Each of two links in a prosthetic knee turns to and fro through 66° on the end of an axle, and needs something that keeps it on and dirt out of its 14 mm needle bearing. The axle's end is tapped M6 × 1, 10 mm deep, and lies 1.8 mm inside the link's outer face, which is flat to 18 mm across; the link must stay free to turn. Whatever closes it sits under trousers, gets wet with sweat, and must not work loose; the maker needs 3,000 a year.

A flat cap on a stud does both jobs. Its disc is 16.4 mm across, so it covers the 14 mm bearing and stays on the flat of the link. It is only 1.5 mm thick, with a 0.7 mm chamfer that lets cloth slide over.

The cap must be tight on the axle but not on the link. A 9.6 mm hub, 1.9 mm long, therefore lands on the axle's end and leaves 0.1 mm between disc and link. The stud reaches 8 mm past the hub, 6.5 mm of it threaded. Since the link keeps rubbing to and fro, thread lock secures it.

Two blind holes, 1.8 mm wide and 3 mm apart, take a pin spanner. They lie over the hub, where the metal is 3.4 mm thick. Stainless steel 303 stands sweat and cuts freely, so the cap is turned and threaded from bar and its holes are drilled in a jig.

CAD program (CadQuery, mm):

```python
"""Axle cap with thread lock."""

import math
import cadquery as cq

WIDE = 34  # from the middle of the axle's length to the link's outer face
POINT = math.tan(math.radians(31))  # height of a drill's point for each mm of radius
PIN_DEPTH = 2
AXLE_CAP_D, AXLE_CAP_T, AXLE_CAP_CHAMFER, AXLE_CAP_PLAY, AXLE_CAP_HUB = 16.4, 1.5, 0.7, 0.1, 9.6
AXLE_CAP_THREAD, AXLE_CAP_PITCH, AXLE_CAP_STUD, AXLE_CAP_PINS, AXLE_CAP_PIN_D = 6, 1, 8, 1.5, 1.8
NOSE_AXLE_HALF = 32.2


def turned(points):
    """A solid of revolution about z, from (diameter, z) points."""
    return (
        cq.Workplane("XZ")
        .polyline([(d / 2, z) for d, z in points])
        .close()
        .revolve(360, (0, 0, 0), (0, 1, 0))
    )


def axle_cap_profile():
    hub = -AXLE_CAP_T - (WIDE + AXLE_CAP_PLAY - NOSE_AXLE_HALF)
    relief = AXLE_CAP_THREAD - 1.5 * AXLE_CAP_PITCH
    return [(AXLE_CAP_D - 2 * AXLE_CAP_CHAMFER, 0), (AXLE_CAP_D, -AXLE_CAP_CHAMFER), (AXLE_CAP_D, -AXLE_CAP_T), (AXLE_CAP_HUB, -AXLE_CAP_T), (AXLE_CAP_HUB, hub), (relief, hub), (relief, hub - 1.5),
            (AXLE_CAP_THREAD, hub - 1.5), (AXLE_CAP_THREAD, hub - AXLE_CAP_STUD + 0.7), (AXLE_CAP_THREAD - 1.4, hub - AXLE_CAP_STUD)]


profile = axle_cap_profile()
cap = turned([(0, 0), *profile, (0, profile[-1][1])])

pin_hole = turned([
    (0, 0),
    (AXLE_CAP_PIN_D, 0),
    (AXLE_CAP_PIN_D, -PIN_DEPTH),
    (0, -PIN_DEPTH - POINT * AXLE_CAP_PIN_D / 2),
])
for x in (AXLE_CAP_PINS, -AXLE_CAP_PINS):
    cap = cap.cut(pin_hole.translate((x, 0, 0)))

result = cap
```
